As a sensor's carousel turns, a fixed spring wiper 4.5 mm wide slides onto one of six buttons and passes the crystal's signal into it, with the whole signal path to stay under 1 ohm. Each button sits on a ceramic insulator, 12 mm across and 7.3 mm tall, and its contact face must lie 2.7 mm above the insulator's top; from that top the insulator's bore is 4.2 mm wide for 4.5 mm and 2.4 mm wide below, and under it come a 0.12 mm leaf spring, a 0.5 mm lock washer and a 1 mm M2 nut. The contact runs dry in vacuum at 1e-7 mbar, the head is baked at 130 °C, and 1,200 buttons are required a year.

One turned piece of 304 serves as contact face, locating shank and stud, so no joint is added to the signal path. The steel itself hardly counts: even as a 2 mm rod, 9.4 mm long, it has about 2 milliohm (0.72 µΩ·m × 9.4 mm / 3.14 mm²). The contact surfaces matter more, so the button gets 3 µm of silver, which also keeps the dry wiper from galling on stainless.

The head is 9 mm across, twice the wiper's width, and leaves 1.5 mm of bare ceramic around it as insulation. It is 2.7 mm high to meet the wiper, with a 0.3 mm chamfer on the edge where the wiper climbs on.

A 4 mm shank, 4 mm long, centres the button in the insulator with 0.1 mm a side and stops 0.5 mm above the step, so the head seats first. The M2 stud ends 9.4 mm below the head. Insulator, spring, washer and nut add up to 8.92 mm, so the nut has its full thread.

CAD program (CadQuery, mm):

```python
"""Button."""

import cadquery as cq

EDGE = 0.3
BUTTON_D, BUTTON_H, SHANK_D, SHANK_L, STUD_END = 9, 2.7, 4, 4, 9.4

button = (
    cq.Workplane("XY")
    .circle(BUTTON_D / 2)
    .extrude(BUTTON_H)
    .faces(">Z")
    .edges()
    .chamfer(EDGE)
)

# shank and M2 stud
shank = cq.Workplane("XY").circle(SHANK_D / 2).extrude(-SHANK_L)
stud = cq.Workplane("XY").circle(2 / 2).extrude(-STUD_END).faces("<Z").edges().chamfer(EDGE)

result = button.union(shank).union(stud)
```
